This is the back plate of a blower wheel: it joins ten blades to the hub. The wheel turns at 2800 rpm, and the motor's peak torque is 4.2 N m.

Datum: the shaft's axis and the hub's seat face, z 0, with the blades on the positive side.

- The hub has a neck of 28 through the plate and a flange of 64 behind it, with six 4 mm rivets on a circle of 48.
- The blades are 1.5 mm steel, welded on, and reach from radius 70 to 129.4.
- Behind the plate, the heads of the motor's bolts end at z -3.4.
- Motor and wheel are pulled out together through a 268 hole in the casing.

The wheel is balanced as a whole, on its hub. It runs in room air at 5 to 40 °C, ahead of the fine filter. 600 a year.

The blades end at radius 129.4, so a disc of 260 just carries them to their tips. It passes the casing's 268 hole with 4 all round.

I take 2 mm DC01. At 2800 rpm the rim runs at 38 m/s, and the disc's own spin stresses its bore by about 7850 kg/m³ x (38 m/s)² x 0.83 = 9 MPa. The blades add to that, but it stays far below what the steel bears. Torque is no problem either: 4.2 N m / (6 x 24 mm) = 29 N a rivet.

The bore is 28.4 on the hub's 28 neck, which centres the wheel within 0.2. Balancing on the hub takes out what remains. The rivet holes are 4.2.

The part is flat, so laser cutting alone forms it, with bore, rivet holes and rim true to each other in one setting. Plain steel welds easily to the blades. The welded wheel is zinc plated before it is balanced, so that uneven zinc is corrected too.

The part in CadQuery (millimetres):

```python
"""Impeller disc."""

import cadquery as cq

IMPELLER_D = 260
DISC_T = 2
HUB_D = 28
RIVET_CIRCLE = (48, 6, 30)

rivet_d, rivet_count, rivet_start = RIVET_CIRCLE

result = (
    cq.Workplane("XY")
    .circle(IMPELLER_D / 2)
    .circle((HUB_D + 0.4) / 2)
    .polarArray(rivet_d / 2, rivet_start, 360, rivet_count)
    .circle(4.2 / 2)
    .extrude(DISC_T)
)
```
